Needed: the front bumper of an indoor serving robot, 300 a year. It covers a touch-sensitive edge, passes any touch on to it, and keeps mop water and knocks off it. Heights are from the floor, in mm.

- The nose it is fixed to: front 255 ahead of the base's middle, sides 213 out, corners of 44 radius, all measured at a height of 10. The walls lean in by 3 degrees, and their lower edge lies 16 high, with nothing under it.
- The touch-sensitive edge is stuck to that wall from 18 to 48 high. Its face is upright, 267.4 ahead of the base's middle and 225.4 out at the sides. Round each of the sensors below it has a notch 54 wide, up to 35 high. It closes after 2 mm at 25 N, and gives 7 mm more.
- Two infrared sensors, 51 wide and 16 high, sit on the wall 72 to each side of the middle, centred 26 high. They must see ahead.
- Side bumpers begin 96 ahead of the base's middle.
- The robot crosses strips 5 mm high.

The edge below closes at 25 N, so the cover must add almost no stiffness. A solid band would carry the blow itself. This one is a hollow skin of 2 mm EPDM, pressed in a mould.

It hangs from a lip 7.5 mm high, bonded to the nose just above the edge, from 48.5 to 56 mm. The underside is open next to the wall, so the foot is free to swing in. Between skin and edge lie 0.7 mm of air, which keeps the skin's own weight and fit from pressing the switch.

Outside it is 43 mm high, with its foot 13 mm above the floor, 8 mm over a door strip. Its face is upright and the wall leans away behind it, so it is 15 mm deep at the foot and 17.4 mm at the top. Radii of 8 mm at the foot and 10 mm at the top leave no sharp corner.

Two notches, 54 mm wide and open up to 35 mm, clear the sensors. The skin runs on above them in one piece. Each end stops 0.5 mm short of the seam.

The model, in build123d:

```python
"""Bumper."""

import math
from functools import cache
from build123d import *

SIDES = (-1, 1)  # left, right
HEAVY = 6.35
WALL = 3
GAP = 0.5  # each shell stands back so far from a shut line
BASE_X, BASE_Y, BASE_FOOT, BASE_TOP = 255, 213, 10, 186
NOSE_R, TAIL_R, SHOULDER_R, BASE_LEAN = 105, 70, 44, math.tan(math.radians(3))
HEM_Z = 230
BUMPER_Z, BUMPER_H, BUMPER_T, BUMPER_R = 13, 43, 15, (8, 10)  # the radii of its foot and its top
BUMPER_WALL, BUMPER_LIP, BUMPER_PLAY = 2, 7.5, 0.1  # a hollow skin that hangs from a bonded lip, in four lengths that come off with their covers
NOTCH_Y = 72
NOTCH_W = 54
NOTCH_TOP = 35
CONTACT_Y = 50  # the tail's notches, for the charging contacts
STRIP_LOW = 18
FLANK_BLOCK_X = (-87, 150)
TAIL_BLOCK, TAIL_BLOCK_Y, SCREW_WAY = 15.875, 110, 8.5  # the last: a screw's way through the bumper
FLANK_FRONT, FLANK_REAR = -96, 200
BOND = 0.05
CHASSIS_Z = 16
FLOOR = CHASSIS_Z + HEAVY


def outline(corners):
    """A face through corners (u, v) or (u, v, radius)."""
    points, ends, edges = [Vector(c[0], c[1]) for c in corners], [], []
    for k, (p, c) in enumerate(zip(points, corners)):
        a, b = (points[k - 1] - p).normalized(), (points[(k + 1) % len(points)] - p).normalized()
        r, half = (c[2] if len(c) > 2 else 0), math.radians(a.get_angle(b)) / 2
        ends.append((p + a * (r / math.tan(half)), p + (a + b).normalized() * (r / math.sin(half) - r), p + b * (r / math.tan(half))) if r else (p, None, p))
    for (a, mid, b), (c, _, _) in zip(ends, ends[1:] + ends[:1]):
        edges += ([] if mid is None else [Edge.make_three_point_arc(a, mid, b)]) + ([Edge.make_line(b, c)] if (c - b).length > 1e-6 else [])
    face = Face(Wire(edges))
    return face if face.normal_at().Z > 0 else -face


def prism(face, plane, start, end):
    """A flat face laid on a plane, and drawn out from start to end along its normal."""
    return Solid.extrude(plane.offset(start).location * face, plane.z_dir * (end - start))


def brick(low, high):
    return Solid.make_box(*(Vector(high) - Vector(low)), Plane(low))


def rod(d, start, way, length, taper=0):
    """A cylinder, or a cone that narrows by that angle a side."""
    plane = Plane(start, z_dir=way)
    return Solid.make_cone(d / 2, d / 2 - length * math.tan(math.radians(taper)), length, plane) if taper else Solid.make_cylinder(d / 2, length, plane)


def window(x, y, length, width, radius):
    return outline([(x + a * length / 2, y + b * width / 2, radius) for a, b in ((-1, -1), (1, -1), (1, 1), (-1, 1))])


@cache
def base_body(inset=0):
    """Carried on down to the floor and a little below."""
    low, top, lean = -20, BASE_TOP - inset, lambda half, z: half - inset - BASE_LEAN * (z - BASE_FOOT)
    with BuildPart() as body:
        with BuildSketch(Plane.XZ):
            add(outline([(-lean(BASE_X, low), low), (lean(BASE_X, low), low), (lean(BASE_X, top), top, TAIL_R - inset), (-lean(BASE_X, top), top, NOSE_R - inset)]))
        extrude(amount=BASE_Y + 5, both=True)
        with BuildSketch(Plane.YZ):
            add(outline([(-lean(BASE_Y, low), low), (lean(BASE_Y, low), low), (lean(BASE_Y, HEM_Z), HEM_Z), (-lean(BASE_Y, HEM_Z), HEM_Z)]))
        extrude(amount=BASE_X + 5, both=True, mode=Mode.INTERSECT)
        fillet([e for e in body.edges() if abs(e.center().Y) > BASE_Y / 2 and e.center().Z > 0], SHOULDER_R - inset)
    return body.part.solid()


def side_wall(s, x, z):
    """A place on the base cover's left (-1) or right (1) face."""
    return Plane((x, s * (BASE_Y - BASE_LEAN * (z - BASE_FOOT)), z), x_dir=(1, 0, 0), z_dir=(0, s, BASE_LEAN))


def cover_screw_z():
    return FLOOR + TAIL_BLOCK / 2 + (WALL + BOND) * BASE_LEAN


def flank_seats(sides=SIDES):
    """Where the screws of the side covers enter; they are reached from the side, with the robot standing."""
    return [side_wall(s, x, cover_screw_z()) for s in sides for x in FLANK_BLOCK_X]


def bumper_edge(grow):
    return window(0, 0, 2 * (BASE_X + BUMPER_PLAY + grow), 2 * (BASE_Y + BUMPER_PLAY + grow), SHOULDER_R + BUMPER_PLAY + grow)


def band(grow, low, high, radii):
    """A slab on the base's outline, rounded at its foot and its top."""
    with BuildPart() as slab:
        add(prism(bumper_edge(grow), Plane.XY, low, high))
        fillet(slab.faces().sort_by(Axis.Z)[0].edges(), radii[0])
        fillet(slab.faces().sort_by(Axis.Z)[-1].edges(), radii[1])
    return slab.part.solid()


def bumper_body(inset=0):
    return band(BUMPER_T - inset, BUMPER_Z + inset, BUMPER_Z + BUMPER_H - inset, [r - inset for r in BUMPER_R])


def bumper_openings():
    """Notches for the infrared sensors, the charging contacts and the tail's screws, and the ways to the flanks' screws."""
    notch = lambda y, width, radius, way: prism(window(y, 0, width, 2 * NOTCH_TOP, radius), Plane.YZ, way * FLANK_REAR, way * 300)
    return [*[cut for s in SIDES for cut in (notch(s * NOTCH_Y, NOTCH_W, 3, -1), notch(s * CONTACT_Y, NOTCH_W, 3, 1), notch(s * TAIL_BLOCK_Y, SCREW_WAY + 1, 4, 1))],
            *[rod(SCREW_WAY, on.origin - on.z_dir, on.z_dir, 2 * BUMPER_T) for on in flank_seats()]]


@cache
def bumper_skin():
    """Open below, and free to swing in against the safety edge."""
    lip = base_body(-BUMPER_PLAY - BUMPER_WALL) & brick((-300, -300, BUMPER_Z + BUMPER_H - BUMPER_LIP), (300, 300, 100))
    with BuildPart() as skin:
        add(bumper_body())
        add(bumper_body(BUMPER_WALL).cut(lip), mode=Mode.SUBTRACT)
        add(base_body(-BUMPER_PLAY), mode=Mode.SUBTRACT)
        add(prism(bumper_edge(BUMPER_T - BUMPER_R[0] - 0.5), Plane.XY, 0, STRIP_LOW), mode=Mode.SUBTRACT)
    return skin.part


ring = bumper_skin()
cover = "nose"
short = GAP

start, end = {"nose": (-300, FLANK_FRONT), "flank": (FLANK_FRONT, FLANK_REAR), "tail": (FLANK_REAR, 300)}[cover]
with BuildPart() as length:
    add(ring)
    add(brick((start + short, 0 if cover == "flank" else -300, 0), (end - short, 300, 100)), mode=Mode.INTERSECT)
    add(bumper_openings(), mode=Mode.SUBTRACT)

result = length.part
```
